A combat robot's side armour hangs outside its frame, and this bracket holds it near the front wheel. One is needed a year.

Places are u/v, forward and up from the floor under the rear axle, and z outward from the frame plate's inner face. The plate is 12.7 mm thick. It has a through slot, 36.2 × 4.2 mm with round ends, centred at 221.2/106.6 and rising forward at 10.3°. Two M4 screws cross the slot from above at z 6.35, 16 mm apart. The armour's inner face is at z 82.7 and upright; M5 screws come through it at 213/83 and 230/83, with nuts on your side.

A ram may put all of its 400 N, inward, on this one bracket. It should bend rather than crack.

The bracket has to reach 70 mm across an open bay, turn down and meet an upright face, although it starts from a sloping slot. A single bent strip does that.

I use grade 2 titanium, 4 mm thick and 32 mm wide, which slides into the slot with 0.2 mm to spare. It is cut, bent at 10 mm inside radius, and drilled after bending, so that errors of the bend do not move the holes.

The leg is cut at 10.3° to the strip, so it hangs plumb once the strip lies on its slope. It ends 8 mm below the forward screw hole.

With the ram on the forward screw, the lever to the strip's middle is about 25 mm: 400 × 25/(32 × 4²/6) = 117 MPa at the slot's mouth. Grade 2 yields at about 275 MPa and stretches far before it breaks.

The part in FreeCAD (millimetres):

```python
"""Left front support.

x runs forward along the sloping strip from its rear edge, y = 0 is the strip's top face, and z = 0 the frame plate's inner face.
It is drawn with z outward and mirrored at the end, so in the result outward is -z.
"""

import math
import FreeCAD as App
import Part
from FreeCAD import Vector

CLEARANCE = {3: 3.4, 4: 4.5, 5: 5.5, 6: 6.6}
PLATE = 12.7
RAIL_IN = 92.5
BAY = 70
RAIL_OUT = RAIL_IN + PLATE
ARMOUR_IN = RAIL_OUT + BAY
DECK_V, DECK_ANGLE = 71, 10.3


def polar(radius, angle, centre=(0, 0)):
    return (centre[0] + radius * math.cos(math.radians(angle)), centre[1] + radius * math.sin(math.radians(angle)))


def deck(along, above=0):
    return polar(above, DECK_ANGLE + 90, polar(along, DECK_ANGLE, (0, DECK_V)))


STRIP_T, STRIP_BEND = 4, 10
STRIP_DROP = 2.5
STRIP_CORNER = 5
FRONT_SUPPORT = (208, 32, [(213, 83), (230, 83)])
SUPPORT_EDGE = 8

STRIP_L = ARMOUR_IN - RAIL_IN


def on_support(support, point):
    """A point (u, v) in a support's own x and y."""
    origin = deck(support[0], -STRIP_DROP)
    return polar(math.dist(point, origin), math.degrees(math.atan2(point[1] - origin[1], point[0] - origin[0])) - DECK_ANGLE)


def leg_corners(support):
    """The leg hangs plumb from the end of the bend."""
    _, width, bolts = support
    top = -STRIP_BEND - STRIP_T
    foot = min(on_support(support, bolt)[1] for bolt in bolts) - SUPPORT_EDGE
    lean = (foot - top) * math.tan(math.radians(DECK_ANGLE))
    return [(0, top), (lean, foot), (width + lean, foot), (width, top)]


def tab_holes(support):
    return [SUPPORT_EDGE, support[1] - SUPPORT_EDGE]


def bent_strip(length, radius):
    """The flat of a strip and its bend, seen from the edge: the outside runs along z to length, and turns toward -y."""
    outer = radius + STRIP_T
    centre = (length - outer, outer)

    def point(along, down):
        return Vector(0, -down, along)

    start = point(0, 0)
    outer_start, outer_end = point(length - outer, 0), point(length, outer)
    inner_start, inner_end = point(length - STRIP_T, outer), point(length - outer, STRIP_T)
    end = point(0, STRIP_T)
    edges = [
        Part.LineSegment(start, outer_start),
        Part.Arc(outer_start, point(*polar(outer, -45, centre)), outer_end),
        Part.LineSegment(outer_end, inner_start),
        Part.Arc(inner_start, point(*polar(radius, -45, centre)), inner_end),
        Part.LineSegment(inner_end, end),
        Part.LineSegment(end, start),
    ]
    return Part.Face(Part.Wire([edge.toShape() for edge in edges]))


def upper_support(support):
    _, width, bolts = support
    strip = bent_strip(STRIP_L, STRIP_BEND).extrude(Vector(width, 0, 0))

    corners = [Vector(x, y, STRIP_L - STRIP_T) for x, y in leg_corners(support)]
    leg = Part.Face(Part.makePolygon(corners + corners[:1])).extrude(Vector(0, 0, STRIP_T))
    foot = corners[1].y
    foot_edges = [e for e in leg.Edges if abs(e.Length - STRIP_T) < 0.001 and abs(e.CenterOfMass.y - foot) < 0.001]
    leg = leg.makeFillet(STRIP_CORNER, foot_edges)

    holes = []
    for bolt in bolts:
        x, y = on_support(support, bolt)
        holes.append(Part.makeCylinder(CLEARANCE[5] / 2, 130, Vector(x, y, -30)))
    for x in tab_holes(support):
        holes.append(Part.makeCylinder(CLEARANCE[4] / 2, STRIP_T + 2, Vector(x, 1, PLATE / 2), Vector(0, -1, 0)))
    return strip.fuse(leg).removeSplitter().cut(holes)


shape = upper_support(FRONT_SUPPORT)

result = shape.mirror(Vector(0, 0, 0), Vector(0, 0, 1))
Part.show(result)
```
